The smallest gear in a quadcopter's drive, fitted to a coreless motor before the motor goes into its holder. Distances run down from the motor's face.
- The motor's shaft is 1.0 mm across and 5 mm long, with a 2.5 mm bearing nose at its root that stands out 0.5 mm.
- The mating gear is nylon: 58 teeth, module 0.4, 20°, profile shift -0.4, on 13.4 mm centres. Its 2.2 mm face lies 2.1 to 4.3 mm down, and rises 0.5 mm in flight.
- Motor and pinion drop together through a hole 5.1 mm across.
- Torque is 1.5 mN m at most, at 36,000 rpm in full climb. No lubrication.
- 120,000 a year.

On 13.4 mm centres a 58-tooth gear of module 0.4 leaves room for nine teeth. So few teeth have weak roots, so the profile is shifted outward by 0.4. The tip circle comes to 4.64 mm, which still drops through the 5.1 mm hole, and the root circle to 2.9 mm, which leaves almost 1 mm of wall round the bore.

Acetal runs dry against nylon and moulds accurately. Teeth and bore pin lie in the same half of the mould, so the teeth run true to the shaft, which matters at 36,000 rpm.

The bore is 0.97 mm, held between 0.93 and 0.99 mm, so even the loosest piece is a press on the 1 mm shaft. Its grip after warm running is to be tested. At 4 mm the pinion is longer than the gear's face: it lengthens the grip and covers the gear wherever the rotor floats.

The part in FreeCAD (millimetres):

```python
"""Pinion. z = 0 is its lower end, level with the shaft's tip, 5 mm below the motor's face; z runs up toward the motor."""

import math
import FreeCAD as App
import Part
from FreeCAD import Vector

MODULE, PRESSURE_ANGLE = 0.4, 20
PINION_TEETH = 9
SHIFT = 0.4
ADDENDUM = 0.9
PINION_L, PINION_BORE = 4, 0.97
LEAD_IN = 0.3


def bore(d, floor, mouth, lead_in=LEAD_IN):
    """A straight seat along z, with a lead-in at its mouth."""
    seat = Part.makeCylinder(d / 2, mouth - lead_in - floor, Vector(0, 0, floor))
    cone = Part.makeCone(d / 2, d / 2 + lead_in * 0.6, lead_in, Vector(0, 0, mouth - lead_in))
    return seat.fuse(cone)


def gear_outline(teeth, shift, backlash):
    """Involute teeth, the first on +x."""
    angle = math.radians(PRESSURE_ANGLE)
    pitch = MODULE * teeth / 2
    base, root, tip = pitch * math.cos(angle), pitch - MODULE * (1.25 - shift), pitch + MODULE * (ADDENDUM + shift)
    thick = MODULE * (math.pi / 2 + 2 * shift * math.tan(angle)) - backlash

    def at(radius, tooth, side):
        roll = math.acos(min(base / radius, 1))
        turn = 2 * math.pi * tooth / teeth + side * (thick / 2 / pitch + math.tan(angle) - angle - math.tan(roll) + roll)
        return Vector(radius * math.cos(turn), radius * math.sin(turn), 0)

    low, edges = max(base, root), []
    middle = (2 * low + tip) / 3
    for tooth in range(teeth):
        if root < low:
            edges.append(Part.LineSegment(at(root, tooth, -1), at(low, tooth, -1)).toShape())
        edges.append(Part.Arc(*(at(r, tooth, -1) for r in (low, middle, tip))).toShape())
        edges.append(Part.LineSegment(at(tip, tooth, -1), at(tip, tooth, 1)).toShape())
        edges.append(Part.Arc(*(at(r, tooth, 1) for r in (tip, middle, low))).toShape())
        if root < low:
            edges.append(Part.LineSegment(at(low, tooth, 1), at(root, tooth, 1)).toShape())
        edges.append(Part.LineSegment(at(root, tooth, 1), at(root, tooth + 1, -1)).toShape())
    return Part.Face(Part.Wire(edges))


pinion = gear_outline(PINION_TEETH, SHIFT, 0).extrude(Vector(0, 0, PINION_L))
pinion = pinion.cut(bore(PINION_BORE, 0, PINION_L))

result = pinion
Part.show(result)
```
